This part passes a servo's turn to a robot's head and keeps the head from being pulled off. Heights from the desk, front at -y.
- Spindle: lower end at 154, pegs 2 long at x = -8.5 (6.8 diameter) and x = 8.5 (6 diameter). M3 x 45 screws pass through them from a seat at 149.
- Lower bearing: inner ring 25 in the bore and 27.4 outside, underside at 154.5; it must catch there when the head is lifted.
- Wires: they come down an opening in the spindle, 18.4 x 9.8 mm, long from front to back and centred at y = 1. Their plug passes through; it is 10.8 x 5 mm, and 12.4 x 4.2 mm at its wire end.
- Servo horn below, same axis: its front tip reaches 15.8 mm, is 4.4 wide, 4.55 at radius 12.8, heights 138.5 to 140. The servo gives 0.17 N m at stall. Its shaft must be no third bearing for the head, so it neither carries nor guides it. The servo is fitted last, from below.
- Neck mouth: radius 17 at 149, closing at 45° to 16.3.
- Stops: from height 141 and radius 17 outward, faces 6 mm beside the line at ±65° from front. A hand may press 1 N m on them.
- 50 a year.

The hand's twist sizes this part, not the servo: 1 N m on a lever of 18 mm is 56 N on the arm's flank. That bends the arm across the layers, so I print it solid in PETG, upper face on the bed and arm up, with an arm 12 mm wide.

The collar is a 27 mm disc from 149 to 154. It stays 0.5 mm under the inner ring, so it runs free and catches when the head is lifted. One peg socket is round and the other slotted, so that the pegs' spacing can't jam. A 15 x 6.4 mm slot passes the plug.

The arm starts inside the neck's mouth and slopes out below it to radius 21, where its flanks meet the stops.

In its tip is a fork, 4.85 mm wide and open below, so the horn slides in from underneath. The fork begins at radius 12.8 and takes only the tip. With 0.75 mm of air above, it puts no weight on the servo's shaft. As one tip does all the work, the shaft does feel a side push: 0.17 N m at radius 12.8 is 13 N at stall, about what a push rod on such a horn gives it.

The part in CadQuery (millimetres):

```python
"""Drive collar."""

import cadquery as cq

LAYER = 0.25
RUN = 0.3
GLUE = 0.1
LEAD_IN = 0.5
M3_CLEAR = 3.4
HORN_TOP = 15
HORN_T = 1.5
HORN_REACH = 15.8
HORN_TIP_D = 4.4
HORN_FLOAT, FORK_R, FORK_PLAY = 0.75, 12.8, 0.15  # a fork takes a horn's tip only, from this radius out, and leaves it room above and below
HORN_TAPER = 0.15  # the horn is so much wider where it enters a fork than at its tip
FORK_W = HORN_TIP_D + HORN_TAPER + 2 * FORK_PLAY
SPINDLE_Z = 154
SPINDLE_FLANGE_D = 27
WIRE_SLOT = (15, 6.4)
WIRE_SLOT_Y = 1
PEGS, PEG_H = [((-8.5, 0), 6.8), ((8.5, 0), 6)], 2  # unlike, so that the collar fits one way
COLLAR_Z = 149
ARM_W = 12
ARM_ROOT = 7.5
ARM_REACH = 21
NECK_SERVO_Z = 125


def level(z):
    return cq.Workplane("XY", origin=(0, 0, z))


def turned(profile):
    """A solid of revolution about Z from (radius, height) corners."""
    return cq.Workplane("XZ").polyline(profile).close().revolve(360, (0, 0, 0), (0, 1, 0))


def counterbore(d, depth):
    """A counterbore for M3 from z = 0 up. Its ceiling closes in two layers, a slot and a square, which print as bridges."""
    return (
        level(0)
        .rect(d, M3_CLEAR).extrude(depth + LAYER)
        .union(level(0).rect(M3_CLEAR, M3_CLEAR).extrude(depth + 2 * LAYER))
        .intersect(level(0).circle(d / 2).extrude(depth + 2 * LAYER))
        .union(level(0).circle(d / 2).extrude(depth))
    )


def wire_slot(z, height):
    """The way for the head's wires and their 4-way plug."""
    return level(z).center(0, WIRE_SLOT_Y).slot2D(*WIRE_SLOT, angle=90).extrude(height)


rim, tip, horn = SPINDLE_FLANGE_D / 2, NECK_SERVO_Z + HORN_TOP - HORN_T - HORN_FLOAT - LEAD_IN, NECK_SERVO_Z + HORN_TOP
knee = (COLLAR_Z + SPINDLE_Z) / 2

# An arm that slopes out under the neck: its flanks meet the stops
collar = (
    level(tip)
    .center(0, -ARM_REACH / 2)
    .rect(ARM_W, ARM_REACH)
    .extrude(knee - tip)
    .intersect(turned([(ARM_ROOT, knee), (rim, knee), (ARM_REACH, knee + rim - ARM_REACH), (ARM_REACH, tip), (FORK_R, tip), (FORK_R, horn + 3), (ARM_ROOT, COLLAR_Z)]))
)

# Its fork takes one tip of the horn, which is free to slide in it: the servo's shaft is no third bearing
flank = [(FORK_W / 2 + LEAD_IN, tip), (FORK_W / 2, tip + LEAD_IN), (FORK_W / 2, horn + HORN_FLOAT)]
collar = collar.cut(
    cq.Workplane("XZ")
    .polyline(flank + [(-x, z) for x, z in flank[::-1]])
    .close()
    .extrude(HORN_REACH + 1.5)
)

# The collar lies under the lower inner ring, and keeps the head from lifting
collar = collar.union(level(COLLAR_Z).circle(rim).extrude(SPINDLE_Z - COLLAR_Z))

# Sockets for the spindle's pegs, one round and one slotted
for (x, y), d in PEGS:
    socket = counterbore(d + 2 * GLUE, PEG_H + LAYER).rotate((0, 0, 0), (1, 0, 0), 180)
    collar = collar.cut(socket.translate((x, y, SPINDLE_Z)))
slot_w = PEGS[1][1] + 2 * GLUE
collar = collar.cut(
    level(SPINDLE_Z)
    .center(*PEGS[1][0])
    .slot2D(2 * RUN + slot_w, slot_w)
    .extrude(-PEG_H - LAYER)
)
collar = collar.cut(wire_slot(COLLAR_Z, SPINDLE_Z - COLLAR_Z))
collar = collar.cut(
    level(COLLAR_Z)
    .pushPoints([at for at, _ in PEGS])
    .circle(M3_CLEAR / 2)
    .extrude(SPINDLE_Z - COLLAR_Z)
)

result = collar
```
